- Closes the front or the rear of a robot body 215 mm wide; one design must do for both ends. 400 a year.
- Datum: body centre at ground level, y outward, z up.
- The body's side walls end along a line through (y, z) = (160.1, 61.7), (177.5, 77.9), (177.5, 125.4) and (145.1, 170). The cover must clear it by about 0.5 mm.
- M4 threads to use: three on top at x = 0 and ±96.5, y = 98, on a support at z = 170.5; two at x = ±99.5, z = 101.5, on faces at y = 178; one below at x = 0, about (152, 57), on a face sloping 25°.
- The deck's lid ends at y = 88.
- The sloping part takes a 191 x 46 mm panel with M3 screws at ±90.5. A 170 x 37 mm circuit board behind it goes in from outside.
- At the rear, a stop button for a 16 mm hole sits at x = 0, z = 101.5.

The wall line has five straight runs once the top and the lower flange are added, so a single strip with four bends follows it. I use 1.5 mm 5052, laser-cut and bent from the ends inward, with an inner radius equal to the thickness. It spans the full 215 mm and covers the cut ends of the walls.

The window is 171 x 39 mm: the board passes with 0.5 mm at each end and 1 mm above and below, and the panel still laps the edge by 10 and 3.5 mm. Pressed M3 nuts go beside it.

Bend errors add up away from the top flange. The three holes there are 4.5 mm and locate the cover; those in the upright face and the lower flange are 5.5, to take up the error.

Every cover gets the 16.2 mm button hole, so front and rear stay one piece; a blind grommet fills it where there is no button. Two 3.5 mm spare holes flank it.

The part in FreeCAD (millimetres):

```python
"""End cover. The same cover closes front and rear."""

from math import cos, radians, sin, tan
import FreeCAD as App
import Part
from FreeCAD import Vector

BODY_W, DECK_Z, END_Y, KNEE_Z, CHIN_Z, LIP_Z = 215, 172, 179.5, 126, 77, 60
SLOPE, CHIN = 36, 43  # from upright, from level
RAMP = 25
LIP_L = 20
THIN = 1.5
HALF = BODY_W / 2
BROW_Y = END_Y - (DECK_Z - KNEE_Z) * tan(radians(SLOPE))
LIP_Y = END_Y - (CHIN_Z - LIP_Z) / tan(radians(CHIN))
SEAM_Y = 88.5
BEAM_Y = 98
BEAM_SCREW_X = 96.5
FACE_Z, SPARE_X, SPARE_D, BUTTON_HOLE = 101.5, 64, 3.5, 16.2  # for 16 mm panel buttons
FACE_SCREW_X = 99.5
CLEAR = {2.5: 2.9, 3: 3.4, 4: 4.5, 5: 5.5, 6: 6.6}
CLINCH_HOLE = {3: 4.2, 4: 5.4}
FASCIA_SCREW_X = 90.5
WINDOW = (171, 39)


def polar(r, angle):
    return r * cos(radians(angle)), r * sin(radians(angle))


def beside(points, distance):
    """The open polyline that runs at this distance to the left of another."""
    p = [Vector(0, *q) for q in points]
    normals = [Vector(0, a.z - b.z, b.y - a.y).normalize() for a, b in zip(p, p[1:])]
    moved = [q + (a + b) * (distance / (1 + a.dot(b))) for q, a, b in zip(p, normals[:1] + normals, normals + normals[-1:])]
    return [(q.y, q.z) for q in moved]


def rounded(points, r):
    """Edges of an open polyline in the YZ plane, with its corners rounded."""
    p = [Vector(0, *q) for q in points]
    edges, start = [], p[0]
    for a, b, c in zip(p, p[1:], p[2:]):
        u, v = (a - b).normalize(), (c - b).normalize()
        half_angle = u.getAngle(v) / 2
        setback = r / tan(half_angle)
        first, last = b + u * setback, b + v * setback
        middle = b + (u + v).normalize() * (r / sin(half_angle) - r)
        edges.append(Part.LineSegment(start, first).toShape())
        edges.append(Part.Arc(first, middle, last).toShape())
        start = last
    edges.append(Part.LineSegment(start, p[-1]).toShape())
    return edges


def bent_section(points, t):
    """Section of a sheet that lies to the left of a polyline, with its bends, which all turn left."""
    other = beside(points, t)
    start = Part.LineSegment(Vector(0, *other[0]), Vector(0, *points[0])).toShape()
    end = Part.LineSegment(Vector(0, *points[-1]), Vector(0, *other[-1])).toShape()
    return Part.Face(Part.Wire(rounded(points, 2 * t) + [end] + rounded(other[::-1], t) + [start]))


def hole(plane, d, x=0, y=0):
    """Cutter for a round hole through the sheet."""
    cutter = Part.makeCylinder(d / 2, 4 * THIN, Vector(x, y, -2 * THIN))
    return cutter.transformed(plane.toMatrix())


NOSE = [(LIP_Y - polar(LIP_L, RAMP)[0], LIP_Z - polar(LIP_L, RAMP)[1]), (LIP_Y, LIP_Z), (END_Y, CHIN_Z), (END_Y, KNEE_Z), (BROW_Y, DECK_Z), (SEAM_Y, DECK_Z)]
X_AXIS = Vector(1, 0, 0)
DECK_PLANE = App.Placement(Vector(0, 0, DECK_Z), App.Rotation())
SLOPE_PLANE = App.Placement(Vector(0, (END_Y + BROW_Y) / 2, (KNEE_Z + DECK_Z) / 2), App.Rotation(X_AXIS, SLOPE - 90))
LIP_PLANE = App.Placement(Vector(0, (NOSE[0][0] + LIP_Y) / 2, (NOSE[0][1] + LIP_Z) / 2), App.Rotation(X_AXIS, RAMP - 180))
FACE_PLANE = App.Placement(Vector(0, END_Y, FACE_Z), App.Rotation(X_AXIS, -90))
BEAM_NUTS = [(x, BEAM_Y) for x in (-BEAM_SCREW_X, 0, BEAM_SCREW_X)]

section = bent_section(NOSE, THIN)
cover = section.translated(Vector(-HALF, 0, 0)).extrude(Vector(BODY_W, 0, 0))

window = Part.makeBox(WINDOW[0], WINDOW[1], 4 * THIN, Vector(-WINDOW[0] / 2, -WINDOW[1] / 2, -2 * THIN))
window = window.makeFillet(2, [e for e in window.Edges if e.BoundBox.ZLength > THIN])

cutters = [hole(DECK_PLANE, CLEAR[4], x, y) for x, y in BEAM_NUTS]
cutters.append(window.transformed(SLOPE_PLANE.toMatrix()))
cutters.append(hole(FACE_PLANE, BUTTON_HOLE))
for side in (-1, 1):
    cutters.append(hole(SLOPE_PLANE, CLINCH_HOLE[3], side * FASCIA_SCREW_X))
    cutters.append(hole(FACE_PLANE, SPARE_D, side * SPARE_X))
    cutters.append(hole(FACE_PLANE, CLEAR[5], side * FACE_SCREW_X))
cutters.append(hole(LIP_PLANE, CLEAR[5]))

result = cover.cut(cutters)
Part.show(result)
```
